Datum: mouth of an 18 mm bore; depths inwards, mm.
- Job: inner part of a three-stage air ejector; it mixes a jet with air drawn through three ports and slows the flow. 2,400 a year.
- Ports: 8 mm, all on one side, at depths 63.5, 41.5 and 17.5. The three stages must be sealed from each other.
- Brass jet nozzle: head against the tube at depth 69.5; knurled spigot 8.06 across, 3.2 long; tip 8 past the head. Air at 0.6 MPa pushes it outwards with 153 N.
- Mouth: counterbore 21 × 1.6, covered by a 3.42 plate with a 13.3 hole and, away from the ports, a slot 2.8 wide reaching 8.4 from the axis.
- Two rubber flaps: open clips 1.6 thick, 10.1 bore, 14.4 outside, inner faces at depths 54.5 and 30.5. Each has a 6 wide flat, 5.2 from the axis, towards the ports. A leaf 0.8 thick lies on the bore over the port at depth 41.5 or 17.5, ends 19 from the clip's inner face, and swings in by 8° about a bend 3.4 from that face.
- A 13 bore silencer sleeve slips over the tail.

Two nozzles and a diffuser in one acetal moulding keep the stages in line and save turned parts. From the first throat on, the bore only widens towards the tail, from 5.1 through 6.6 and 7.4 to 10.4 mm, so one long pin forms it and draws out. A short pin forms the jet nozzle's 8.0 mm seat and the first funnel.

Three windows face the ports. Blades form them and steady the long pin. The barrel bulges there to keep material beside the wider windows. The leaf just clears the last bulge, which reaches 6.3 mm from the axis and ends 12.6 mm past the bend: swung in, the leaf is there at 8.2 - 12.6 × tan 8° = 6.43 mm. At the last one about 24 mm² remains, so 153 N gives some 6 MPa, low for acetal.

Three flanges of 17.8 mm, each with a groove for a 1.5 mm O-ring, divide the bore. Behind two of them, a 10.2 mm seat, a keeper rim and a flat land hold and clock the flaps.

A 20 mm collar takes the thrust to the plate, and a 2.4 mm key in the slot turns the windows to the ports. A groove in the 12.8 mm tail lets a fork pull the tube out.

The model, in build123d:

```python
"""Nozzle tube. Along z with the flow, from its front face at z = 0, which lies at depth 69.5: depth = 69.5 - z. +y is the side of the ports and flaps."""

from build123d import *

GROOVE_W = 2
GLAND = 1.3
SHEET_T = 3.42
EJECTOR_D = 18
COLLAR_D = 20
COLLAR_T = 1.5
TUBE_L, TUBE_FACE, FLANGE_D, FLANGE_T, FLANGES = 90, 69.5, 17.8, 4, (11, 35, 61)
TUBE_BORE = [(11.5, 5.1), (27, 5.4), (29, 6.6), (51, 7), (53, 7.4), (70, 8.2), (TUBE_L, 10.4)]  # station, diameter
TUBE_WINDOWS = [(3.5, 10, 6), (26, 30, 7.6), (50, 54, 8.6)]  # from, to, width
CAGE_D, BARRELS, BULGES, TAIL_D, KEY_W, KEY_R = 12, (8.6, 10.2, 11.4), (11.8, 12.6), 12.8, 2.4, 8
ENTRY_D, PULL_GROOVE, PULL_ROOT = 7, (74.5, 77.5), 11  # the first nozzle's funnel, and the groove that a fork draws the tube by
NOZZLE_SPIGOT = 8
NOZZLE_SEAT = 3.5
FLAP_ROOT = 1.6
FLAP_NECK = 6
FLAP_FOOT = 5.2
KEEPER_D = 14.6
KEEPER_T = 1.2
CLIP_SEAT = 10.2


def turned(points, mode=Mode.ADD):
    """Revolves an outline of (radius, z) about z."""
    with BuildSketch(Plane.XZ) as outline:
        Polygon(*points, align=None)
    revolve(outline.sketch, Axis.Z, mode=mode)


def tube_core():
    """The two nozzles and the diffuser, which one core pin forms."""
    with BuildPart() as core:
        turned([(0, TUBE_BORE[0][0]), *[(d / 2, s) for s, d in TUBE_BORE], (0, TUBE_L)])
    return core.part


def tube_entry():
    """The drive nozzle's seat and the first nozzle's funnel, which a second pin forms."""
    with BuildPart() as core:
        turned([(0, 0), (NOZZLE_SPIGOT / 2, 0), (NOZZLE_SPIGOT / 2, NOZZLE_SEAT), (ENTRY_D / 2 + 0.1, NOZZLE_SEAT), (ENTRY_D / 2, TUBE_WINDOWS[0][1]),
                (TUBE_BORE[0][1] / 2, TUBE_BORE[0][0]), (0, TUBE_BORE[0][0])])
    return core.part


rim, root, lean = FLANGE_D / 2, EJECTOR_D / 2 - GLAND, 0.15
land = (FLANGE_T - GROOVE_W) / 2

def flange(s, before, after):
    return [(before / 2, s - lean), (rim, s), (rim, s + land - 0.05), (root, s + land), (root, s + land + GROOVE_W),
            (rim, s + land + GROOVE_W + 0.05), (rim, s + FLANGE_T - lean), (after / 2, s + FLANGE_T)]

def stage(k):
    keeper, (start, end, _) = FLANGES[k] + FLANGE_T + FLAP_ROOT, TUBE_WINDOWS[k + 1]
    return [(CLIP_SEAT / 2, keeper - lean), (KEEPER_D / 2, keeper), (KEEPER_D / 2, keeper + KEEPER_T - lean), (BARRELS[k] / 2, keeper + KEEPER_T),
            (BARRELS[k] / 2, start - 3.5), (BULGES[k] / 2, start - 1.5), (BULGES[k] / 2, end + 1), (BARRELS[k + 1] / 2, end + 2.5)]

with BuildPart() as tube:
    turned([(0, 0), (CAGE_D / 2, 0), *flange(FLANGES[0], CAGE_D, CLIP_SEAT), *stage(0), *flange(FLANGES[1], BARRELS[1], CLIP_SEAT), *stage(1),
            *flange(FLANGES[2], BARRELS[2], BARRELS[2]), (BARRELS[2] / 2, TUBE_FACE - COLLAR_T - lean), (COLLAR_D / 2, TUBE_FACE - COLLAR_T),
            (COLLAR_D / 2, TUBE_FACE - lean), (TAIL_D / 2, TUBE_FACE), (TAIL_D / 2, PULL_GROOVE[0] - lean), *[(PULL_ROOT / 2, s) for s in PULL_GROOVE],
            (TAIL_D / 2, PULL_GROOVE[1] + lean), (TAIL_D / 2, TUBE_L - 1), (TAIL_D / 2 - 0.4, TUBE_L), (0, TUBE_L)])
    for s in FLANGES[:2]:  # a flat land clocks each flap
        with Locations((0, FLAP_FOOT, s + FLANGE_T + FLAP_ROOT / 2)):
            Box(FLAP_NECK, FLAP_FOOT, FLAP_ROOT + 0.4, align=(Align.CENTER, Align.MAX, Align.CENTER))
    with Locations((0, -KEY_R, TUBE_FACE - 0.5)):  # the key clocks the tube in the plate's slot
        Box(KEY_W, 2.5, SHEET_T, align=(Align.CENTER, Align.MIN, Align.MIN))
    add(tube_core(), mode=Mode.SUBTRACT)
    add(tube_entry(), mode=Mode.SUBTRACT)
    with BuildSketch(Plane.XZ):
        for start, end, width in TUBE_WINDOWS:
            with Locations((0, (start + end) / 2)):
                Rectangle(width + 0.1, end - start + 0.1)
    extrude(amount=FLANGE_D / 2, both=True, taper=-1, mode=Mode.SUBTRACT)

result = tube.part
```
